- Closes the right-hand end of a sheet-steel rain hood on an outdoor transformer cabinet, and hangs that end on the cabinet's side wall.
- Datum: the right end of the hood's upper crease, on its outer face.
- Hood: 1.52 mm steel. From the crease it slopes 48 mm forward and 74 mm down, then turns straight down for 9 mm. The cheek is joined to it for good, and must not show beyond its end.
- Side wall: flat, 1.9 mm inboard of the hood's end, starting 3 mm behind the crease. An M6 nut is fixed in it 31.5 mm behind and 28 mm below the crease.
- The cabinet cover's lip ends 9 mm above the crease; stay below it.
- Load: half the hood's weight, doubled on the truck, about 9 N.
- Outdoors, with rain and wind from the side.
- Two per cabinet, 4,000 a year.

One folded piece can both close the hood's open end and carry it. I use the hood's own material, 1.52 mm DC01, so the two spot-weld evenly and take powder together afterwards.

A flange 20 mm wide and 84 long lies against the underside of the slope. After the bend it leaves about 17 mm of flat for the spot welds. The fold follows the slope, and the plate below it stands upright, flush with the hood's end.

The plate runs back to 45 mm behind the crease, so it laps the side wall by 42 mm and shuts out rain blown from the side. It stays 0.4 mm off the wall, which leaves room for the powder and the tolerance of the welding jig. Its top edge is 5 mm below the crease, clear of the cover.

With 9 N to carry, one M6 screw is enough. Its hole is 8 mm, to take up bending tolerance. The two rear corners, which hands can touch, are rounded to 2 mm. Laser and press brake make it without special tools.

The part in CadQuery (millimetres):

```python
"""Right cheek. It closes the hood's end: a flange under the slope, and a plate that laps the side. The origin is the end of the hood's crease."""

from math import radians, tan
import cadquery as cq

SHEET, SHEET_R = 1.52, 1.6  # enclosure steel and its inside bend radius
FOLD = SHEET + SHEET_R
CORNER_R = 2  # free corners of the panels and hoods, which are carried by hand
CASE_HOLE = 8  # under the heads of the case screws; it takes up the tolerance of the bends
CASE_D = 423
HOOD_Z = 828
HOOD_REACH = 48
HOOD_ANGLE = 33
HOOD_Y = CASE_D / 2 + 2 * SHEET
HOOD_DROP = HOOD_REACH / tan(radians(HOOD_ANGLE))
HOOD_LAP = 45
CHEEK_FLANGE, CHEEK_FOLD_L = 20, 84
HOOD_SCREW_Y, HOOD_SCREW_Z = 183, 800


across_slope = cq.Plane(
    origin=(0, -HOOD_REACH / 2, -HOOD_DROP / 2), xDir=(1, 0, 0), normal=(0, HOOD_REACH, HOOD_DROP)
)
top, bottom = (across_slope.toWorldCoords((0, 2 * FOLD, s * CHEEK_FOLD_L / 2)) for s in (1, -1))

flange = (
    cq.Workplane(across_slope)
    .moveTo(-CHEEK_FLANGE, SHEET)
    .lineTo(-FOLD, SHEET)
    .tangentArcPoint((0, SHEET + FOLD), relative=False)
    .lineTo(0, 2 * FOLD)
    .lineTo(-SHEET, 2 * FOLD)
    .lineTo(-SHEET, SHEET + FOLD)
    .tangentArcPoint((-FOLD, 2 * SHEET), relative=False)
    .lineTo(-CHEEK_FLANGE, 2 * SHEET)
    .close()
    .extrude(CHEEK_FOLD_L / 2, both=True)
)

plate = (
    cq.Workplane("YZ")
    .polyline([(top.y, top.z), (bottom.y, bottom.z), (HOOD_LAP, bottom.z), (HOOD_LAP, top.z)])
    .close()
    .moveTo(HOOD_Y - HOOD_SCREW_Y, HOOD_SCREW_Z - HOOD_Z)
    .circle(CASE_HOLE / 2)
    .extrude(-SHEET)
    .edges("|X and >Y")
    .fillet(CORNER_R)
)

result = flange.union(plate)
```
